One bearing is wanted for two places in a prosthetic hand, 4,500 a year in all.

First place: a digit's pivot, two per digit. The housing has a 5.5 mm bore, 1.85 mm deep, that opens into a slot where parts move. A 4 mm steel axle swings up to 90 degrees in it. On the fingers a steel cheek passes 0.7 mm from the housing's face and must not rub on the aluminium. An overload puts close to 1,000 N on each bearing.

Second place: a drive screw's 4 mm shank at about 470 rpm, in the same bore. A collar, 7.8 or 8.8 mm across, stands 0.75 mm from the housing and pulls toward it with up to 410 N. The room round it is 10 mm across.

Grease is allowed; some dust will get in.

Between a 4 mm axle and a 5.5 mm bore there is 0.75 mm of wall, and no rolling bearing fits in that. A plain bush does. Phosphor bronze runs well on steel and bears the overload: 1,000 N / (4 x 2.4 mm) = about 100 MPa, at slow swinging.

It is turned, reamed to 4.03 mm and parted off in one chucking. The outside is 5.52 mm, a press fit, with a small lead-in. The body is 1.8 mm long, so it stops just short of the slot and nothing inside can catch on it.

The flange does the second job. At 0.6 mm thick it leaves 0.1 mm to the finger's cheek and 0.15 mm to the screw's collar. At 9 mm across it passes into the 10 mm room. The collar's 410 N spread over it at less than 12 MPa. Because the flange works in both gaps, one bush serves everywhere.

CAD program (CadQuery, mm):

```python
"""Flanged bush. Greased. Two carry a digit, with 25 MPa in a full grip and about 100 in an overload; a third guides its screw."""

import cadquery as cq

AXLE_D = 4
BEARING_SEAT, BEARING_W, FLANGE_D, FLANGE_W = 5.5, 2.4, 9, 0.6  # the flanged bronze bushes
PLAY, PRESS = 0.03, 0.02


def turned(points):
    """A round piece about Z from its (radius, z) corners."""
    return cq.Workplane("XZ").polyline(points).close().revolve(360, (0, 0), (0, 1))


FLANGED_BUSH = [((AXLE_D + PLAY) / 2, 0), (BEARING_SEAT / 2 - 0.15, 0), ((BEARING_SEAT + PRESS) / 2, 0.2), ((BEARING_SEAT + PRESS) / 2, BEARING_W - FLANGE_W),
                (FLANGE_D / 2, BEARING_W - FLANGE_W), (FLANGE_D / 2, BEARING_W), ((AXLE_D + PLAY) / 2, BEARING_W)]

result = turned(FLANGED_BUSH)
```
